Please close the small gearbox that drives a robot's cleaning roller. Dust and hair must stay out, and two turning parts need support from this side.

Datum: the motor's axis and mounting face; x points to the roller's axis, at x 39. The open case ends at z 10.5. Its outline is two arcs, of radius 12.8 round the motor and 14.4 round the roller, with their tangents; its wall is 1.8 thick. It has bosses for 2.2 mm screws at (22, ±16.4) and (-15.4, 0). Gear, belt and pulley turn up to z 12.9.

A fixed steel pin, 2 mm thick, at x 13.5, ends at z 14.9 and presses sideways with about 10 N at peak load. The pulley at x 39 runs at 1,350 rpm in a bearing on the far side; on this side it has only a tapered bore, about 3.1 mm wide.

A wall stands at z 16. Quantity: 30,000 a year.

A shallow pan does this, but it has to hold the pin's end firmly, so it is moulded in PA6 with 30% glass rather than a softer plastic.

The pan follows the case's outline 0.1 mm inside it, with walls of about 1.7 mm. Its inner face lies at z 13.1, 0.2 mm over the turning parts, and its outer face at 15.1. The pin needs more depth than this 2 mm top allows, so a 5 mm boss rises to 15.8, still short of the wall. The pin is pressed into a seat of 1.98 mm, 1.9 deep. Less the lead-in, the pin's chamfer and the gap at its end, 1.3 mm of that bears: 10 N on 2 x 1.3 mm is under 4 MPa, which this material carries easily.

For the pulley, a tapered stub 5 mm long reaches into its bore with 0.15 mm of play a side. It carries nothing in normal running and only steadies the pulley when the belt pulls it askew. Three ears, 2 mm thick, take the screws. Everything draws in one direction, without slides.

CAD program (build123d, mm):

```python
"""Belt cover."""

import math
from build123d import *

THIN = 1.8  # small housings
DRAFT = 0.6  # degrees, on the pan's outside and the stub; the other low walls are straight
SMALL_CLEAR_D = 2.4
EAR = 2
PINION_TEETH = 12
STAGES = [(0.5, 42), (0.6, 48), (0.8, 48)]  # module, teeth of the wheel
GEAR_X = [sum(m * (PINION_TEETH + z) / 2 for m, z in STAGES[:k + 1]) for k in range(3)]
IDLER_TEETH = 29
ARM_GEAR_X = [x + STAGES[0][0] * IDLER_TEETH for x in GEAR_X]
ARM_L = ARM_GEAR_X[2]
CASE_SPLIT = 10.5
CASE_ROOM = 13.1
CASE_DEPTH = 15.1
CASE_RADII = (13.6, 22.4)  # of a larger gearbox; this cover takes BELT_RADII
GEAR_PIN_SEAT = 1.98
BELT_CENTRES = 25.49
BELT_SPAN = GEAR_X[0] + BELT_CENTRES
BELT_RADII = (12.8, 14.4)
BELT_SCREWS = [(22, 16.4), (22, -16.4), (-15.4, 0)]
LEAN = math.tan(math.radians(DRAFT))


def polar(r, angle):
    return r * math.cos(math.radians(angle)), r * math.sin(math.radians(angle))


def link(r0, r1, length, start=0):
    """Two circles on the x axis and their tangents."""
    a = math.degrees(math.acos((r0 - r1) / length))
    near = [Vector(start, 0) + Vector(*polar(r0, t)) for t in (a, 180, -a)]
    far = [Vector(start + length, 0) + Vector(*polar(r1, t)) for t in (-a, 0, a)]
    return Face(Wire([Edge.make_three_point_arc(*near), Edge.make_line(near[2], far[0]),
                      Edge.make_three_point_arc(*far), Edge.make_line(far[2], near[0])]))


def pad(sketch, z0, z1):
    """A straight extrusion."""
    return Solid.extrude(Pos(0, 0, z0) * sketch, (0, 0, z1 - z0))


def drafted(sketch, z0, z1, draft=DRAFT):
    """An extrusion that has the sketch's size at z0 and narrows toward z1."""
    solid = pad(sketch, z0, z1)
    walls = [f for f in solid.faces() if abs(f.normal_at().Z) < 0.5]
    return solid.draft(walls, Plane((0, 0, z0), z_dir=(0, 0, 1 if z1 > z0 else -1)), draft)


def pins(points, d, z0, z1):
    return [Solid.make_cylinder(d / 2, abs(z1 - z0), Plane((x, y, min(z0, z1)))) for x, y in points]


def cones(points, d0, d1, z0, z1):
    (z0, d0), (z1, d1) = sorted([(z0, d0), (z1, d1)])
    return [Solid.make_cone(d0 / 2, d1 / 2, z1 - z0, Plane((x, y, z0))) for x, y in points]


def bosses(points, d, z0, z1):
    """Drafted round posts, rooted at z0, d across at their tip z1."""
    return cones(points, d + 2 * LEAN * abs(z1 - z0), d, z0, z1)


def seats(points, mouth, end, d):
    """Straight holes with a lead-in."""
    return pins(points, d, mouth, end) + cones(points, d + 0.6, d, mouth, mouth + math.copysign(0.3, end - mouth))


def cut(*solids):
    add(list(solids), mode=Mode.SUBTRACT)


GEAR_PINS = [(x, 0) for x in GEAR_X[:2]]


def case_outline(radii=CASE_RADII, length=ARM_L, inset=0):
    return link(radii[0] - inset, radii[1] - inset, length)


def lug_place(x, y):
    """At a screw, turned toward the line of the gears."""
    return Pos(x, y) * Rot(0, 0, math.degrees(math.atan2(-y, 0 if y else -x)))


def lugs(points, d, z0, z1):
    return [lug_place(x, y) * pad(link(d / 2, d / 2 + 1, 5), z0, z1) for x, y in points]


def case_lid(radii, length, ears, hole_d, gear_pins):
    """The shallow half of a gearbox: a pan with ears, which steadies the gear pins."""
    add(drafted(case_outline(radii, length, 0.1), CASE_SPLIT, CASE_DEPTH))
    add(lugs(ears, hole_d + 3.2, CASE_SPLIT, CASE_SPLIT + EAR) + pins(gear_pins, 5, CASE_DEPTH, CASE_DEPTH + 0.7))
    cut(pad(case_outline(radii, length, THIN), CASE_SPLIT, CASE_ROOM), *pins(ears, hole_d, CASE_SPLIT, CASE_DEPTH),
        *seats(gear_pins, CASE_ROOM, CASE_DEPTH - 0.1, GEAR_PIN_SEAT))


BELT_OUT = [(BELT_SPAN, 0)]

with BuildPart() as cover:
    case_lid(BELT_RADII, BELT_SPAN, BELT_SCREWS, SMALL_CLEAR_D, GEAR_PINS[:1])
    add(bosses(BELT_OUT, 2.8, CASE_ROOM, CASE_ROOM - 5))  # steadies the pulley

result = cover.part
```
